A gripper jaw swings 90 degrees outward from upright on a 5.47 mm pin pressed into it, guided in a slot 13.5 mm wide whose floor lies 8.2 mm below the pivot. It is driven by a roller 6.97 mm in diameter in a fork 7.4 mm wide, which moves straight up 10.2 mm inboard of the pivot, from 12.6 mm below it (jaw upright) to 9.6 mm above (jaw open), starts up to 1.1 mm lower, and presses with up to 760 N; a pocket floor lies 18.5 mm below the pivot and a cover 16.8 mm above. The fork's cheeks end 6.6 mm inboard of the pivot, and its web starts 19.9 mm inboard. Fingers, which bring up to 180 N and 10 Nm about the pivot, bolt to the outer face by two M6 15 mm apart with 9 mm sleeves, the tip may reach 50 mm above the pivot, and 4,000 jaws a year work in dry shop air.

Two roller positions and a 90 degree swing fix a straight slot: it passes 6.6 mm beside the pivot and stands at 75 degrees when the jaw is upright. That steepness gives the jaw its high closing torque.

The slot is 7 mm wide between 4 mm prongs, in a lever 7 mm thick that enters the fork. The roller bends a prong with about 320 MPa, and it needs a hard track, so the jaw is 16MnCr5, milled from both flanks, case-hardened, ground and thinly nickel plated. The roller turns back 7.8 mm along the slot; a relief inside 7.5 mm lets the ground walls run out.

The prong tips are rounded to clear the pocket floor and the cover. The shank is 13.465 mm wide, which leaves 0.035 mm in the guide, and 11.7 mm deep, so the M6 threads keep 9.1 mm behind the sleeve seats. The heel's 7.6 mm radius clears the slot's floor. The bore is 5.45 mm, a 0.02 mm press on the pin.

CAD program (OpenSCAD, mm):

```openscad
// Jaw.

$fn = 96;

eps = 0.01;
EDGE = 0.3;
MOUTH = 0.2;
SIDES = [-1, 1];
GUIDE_W = 13.5;
PIVOT_D = 5.5;
SLEEVE_D = 9.0;
SLEEVE_DEPTH = 2.6;
SLEEVE_LEAD = 0.5;
JAW_W = GUIDE_W - 0.035;
JAW_TIP = 45.5;
JAW_INNER = -3.2;
JAW_OUTER = 8.5;
HEEL_R = 7.6;
JAW_STEP_Z = 17.5;
JAW_FILLET = 3.5;
HUB_R = 5.4;
FINGER_HOLE_Z = [24.0, 39.0];
LEVER_W = 7.0;
PRONG_W = 4.0;
LEVER_KNEE_R = 5.0;
LEVER_ROOT_R = 0.5;
PRONG_R = [19.0, 19.5];  // the lower prong clears the pocket's floor, the upper one the cover
PRONG_BACK_R = [3.5, 7.5];
LEVER_R = max(PRONG_R);
BRACE_ANGLE = 40;
BRACE_FACE = 9.5;
SLOT_ANGLE = 75;
SLOT_OFFSET = 6.6;
SLOT_W = 7.0;
SLOT_START = 6.9;  // the ground walls run out beyond the roller's turning point at 7.8
SLOT_RELIEF_D = SLOT_W + 0.1;
SLOT_LEAD_AT = [17.6, 16.1];  // lower and upper wall
SLOT_LEAD_ANGLE = 25;
SLOT_LEAD_L = 3.0;
PIN_D = PIVOT_D - 0.03;
JAW_BORE = PIN_D - 0.02;

function unit(v) = v / norm(v);
function angle_of(v) = atan2(v.y, v.x);

function arc(centre, r, from, to) =
    let (n = max(8, ceil(abs(to - from) / 360 * $fn)))
    [for (i = [0:n]) let (a = from + (to - from) * i / n) centre + r * [cos(a), sin(a)]];

function without_ends(points) = [for (i = [1:len(points) - 2]) points[i]];

// A clockwise outline, moved inwards by d
function inset(points, d) =
    let (n = len(points))
    [for (i = [0:n - 1])
        let (u = unit(points[i] - points[(i + n - 1) % n]),
             v = unit(points[(i + 1) % n] - points[i]),
             m = u + v)
        points[i] + d * [m.y, -m.x] / (1 + u * v)];

// A point of the jaw's side: so far along the slot from the pivot, and so far to its upper side.
function along_slot(run, beside) =
    [-run * cos(SLOT_ANGLE) - beside * sin(SLOT_ANGLE),
     -run * sin(SLOT_ANGLE) + beside * cos(SLOT_ANGLE)];

// A point of the slanted face that leads from the shank down to the lever.
function on_brace(x) = [x, BRACE_FACE / cos(BRACE_ANGLE) + x * tan(BRACE_ANGLE)];

LEVER_LOWER = SLOT_OFFSET - SLOT_W / 2 - PRONG_W;
LEVER_UPPER = SLOT_OFFSET + SLOT_W / 2 + PRONG_W;
HEEL_END = along_slot(sqrt(pow(HEEL_R, 2) - pow(LEVER_LOWER, 2)), LEVER_LOWER);

// The part of the jaw that is as wide as its guide; the fork's cheeks pass close by its hub.
function shank_outline() =
    let (step = sqrt(pow(JAW_FILLET, 2) - pow(JAW_FILLET - JAW_OUTER + HEEL_R, 2)),
         inner_x = JAW_INNER - JAW_FILLET,
         inner_z = (BRACE_FACE + JAW_FILLET) / cos(BRACE_ANGLE) + inner_x * tan(BRACE_ANGLE),
         hub_end = HUB_R * unit(along_slot(SLOT_START, SLOT_OFFSET)),
         inwards = -unit(hub_end),
         chord = HEEL_END - hub_end,
         belly_r = chord * chord / (2 * chord * inwards),
         belly = hub_end + belly_r * inwards)
    concat(
        [on_brace(-HUB_R)],
        arc([inner_x, inner_z], JAW_FILLET, BRACE_ANGLE - 90, 0),
        arc([JAW_INNER + EDGE, JAW_TIP - EDGE], EDGE, 180, 90),
        arc([JAW_OUTER - EDGE, JAW_TIP - EDGE], EDGE, 90, 0),
        arc([HEEL_R + JAW_FILLET, JAW_STEP_Z - step], JAW_FILLET, 180 - asin(step / JAW_FILLET), 180),
        arc([0, 0], HEEL_R, 0, angle_of(HEEL_END)),
        without_ends(arc(belly, belly_r, angle_of(HEEL_END - belly), angle_of(hub_end))),
        arc([0, 0], HUB_R, angle_of(hub_end), -180)
    );

// The middle layer of the jaw: the lever, before the slot is cut.
function lever_outline() =
    let (turn = SLOT_ANGLE - BRACE_ANGLE,
         knee = (LEVER_UPPER * cos(turn) - BRACE_FACE) / sin(turn),
         lower_tip = [sqrt(pow(PRONG_R[0], 2) - pow(LEVER_LOWER, 2)), LEVER_LOWER],
         upper_tip = [sqrt(pow(PRONG_R[1], 2) - pow(LEVER_UPPER, 2)), LEVER_UPPER],
         chord = upper_tip - lower_tip,
         centre = (lower_tip + upper_tip) / 2
             - sqrt(pow(LEVER_R, 2) - chord * chord / 4) * unit([chord.y, -chord.x]),
         lower_n = LEVER_LOWER + PRONG_BACK_R[0],
         upper_n = LEVER_UPPER - PRONG_BACK_R[1],
         lower = [centre.x + sqrt(pow(LEVER_R - PRONG_BACK_R[0], 2) - pow(lower_n - centre.y, 2)), lower_n],
         upper = [centre.x + sqrt(pow(LEVER_R - PRONG_BACK_R[1], 2) - pow(upper_n - centre.y, 2)), upper_n],
         lower_a = angle_of(lower - centre),
         upper_a = angle_of(upper - centre),
         heel_n = LEVER_LOWER - JAW_FILLET,
         heel = [sqrt(pow(HEEL_R + JAW_FILLET, 2) - pow(heel_n, 2)), heel_n],
         edge = concat(
             arc([knee + LEVER_KNEE_R * tan(turn / 2), LEVER_UPPER - LEVER_KNEE_R],
                 LEVER_KNEE_R, 90 + turn, 90),
             arc(upper, PRONG_BACK_R[1], 90, upper_a),
             without_ends(arc(centre, LEVER_R, upper_a, lower_a)),
             arc(lower, PRONG_BACK_R[0], lower_a, -90),
             arc(heel, JAW_FILLET, 90, angle_of(-heel))))
    concat([[0, 0], on_brace(-HUB_R)], [for (p = edge) along_slot(p.x, p.y)]);

// A solid through insets of a clockwise outline; each level is [height, inset]
module layered(outline, levels) {
    n = len(outline);
    top = (len(levels) - 1) * n;
    polyhedron(
        points = [for (l = levels) for (p = inset(outline, l[1])) [p.x, p.y, l[0]]],
        faces = concat(
            [[for (i = [n - 1:-1:0]) i]],
            [[for (i = [0:n - 1]) top + i]],
            [for (b = [0:n:top - n]) for (i = [0:n - 1])
                let (j = b + i, k = b + (i + 1) % n)
                each [[j, k + n, j + n], [j, k, k + n]]]),
        convexity = 6);
}

module shank() {
    layered(shank_outline(), [
        [-JAW_W / 2, MOUTH],
        [-JAW_W / 2 + MOUTH, 0],
        [JAW_W / 2 - MOUTH, 0],
        [JAW_W / 2, MOUTH]
    ]);
}

// The fillets between the lever's sides and the hub
module lever_root() {
    r = LEVER_ROOT_R;
    intersection() {
        layered(shank_outline(), [
            for (s = SIDES) for (t = [0:9:90])
                let (a = s < 0 ? t : 90 - t)
                [s * (LEVER_W / 2 + r - r * sin(a)), -r * (1 - cos(a))]
        ]);
        linear_extrude(LEVER_W + 4 * r, center = true)
            polygon(concat(
                [[0, 0], on_brace(-HUB_R), on_brace(-HEEL_R)],
                arc([0, 0], HEEL_R, 180, 360 + angle_of(HEEL_END))));
    }
}

module slot_outline() {
    hull()
        for (run = [SLOT_START, 2 * LEVER_R - SLOT_START])
            translate(along_slot(run, SLOT_OFFSET)) circle(d = SLOT_W);
    translate(along_slot(SLOT_START, SLOT_OFFSET)) circle(d = SLOT_RELIEF_D);
    for (i = [0, 1]) {
        start = SLOT_LEAD_AT[i];
        wall = SLOT_OFFSET + SIDES[i] * SLOT_W / 2;
        flare = SIDES[i] * SLOT_LEAD_L * tan(SLOT_LEAD_ANGLE);
        polygon([
            along_slot(start, wall),
            along_slot(start + SLOT_LEAD_L, wall + flare),
            along_slot(start + SLOT_LEAD_L, SLOT_OFFSET)
        ]);
    }
}

// A flat-bottomed hole with a lead-in, down from the origin
module bored(d, depth, lead) {
    translate([0, 0, -depth]) cylinder(d = d, h = depth + eps);
    translate([0, 0, -lead]) cylinder(r1 = d / 2, r2 = d / 2 + lead + eps, h = lead + eps);
}

// The seat of a centring sleeve, with the thread behind it.
module sleeve_seat(size, thread) {
    bored(SLEEVE_D, SLEEVE_DEPTH, SLEEVE_LEAD);
    translate([0, 0, -SLEEVE_DEPTH]) bored(size, thread - SLEEVE_DEPTH, MOUTH);
}

module jaw() {
    difference() {
        rotate([90, 0, 0]) {
            shank();
            linear_extrude(LEVER_W, center = true) polygon(lever_outline());
            lever_root();
        }

        // The roller's slot
        rotate([90, 0, 0])
            linear_extrude(LEVER_W + 2 * eps, center = true) slot_outline();

        // Seat of the pivot pin
        for (s = SIDES)
            translate([0, s * JAW_W / 2, 0]) rotate([-90 * s, 0, 0])
                bored(JAW_BORE, JAW_W / 2 + eps, EDGE);

        // Finger mounting
        for (z = FINGER_HOLE_Z) {
            translate([JAW_OUTER, 0, z]) rotate([0, 90, 0])
                sleeve_seat(6, JAW_OUTER - JAW_INNER);
            translate([JAW_INNER, 0, z]) rotate([0, -90, 0])
                bored(6, MOUTH, MOUTH);
        }
    }
}

jaw();
```
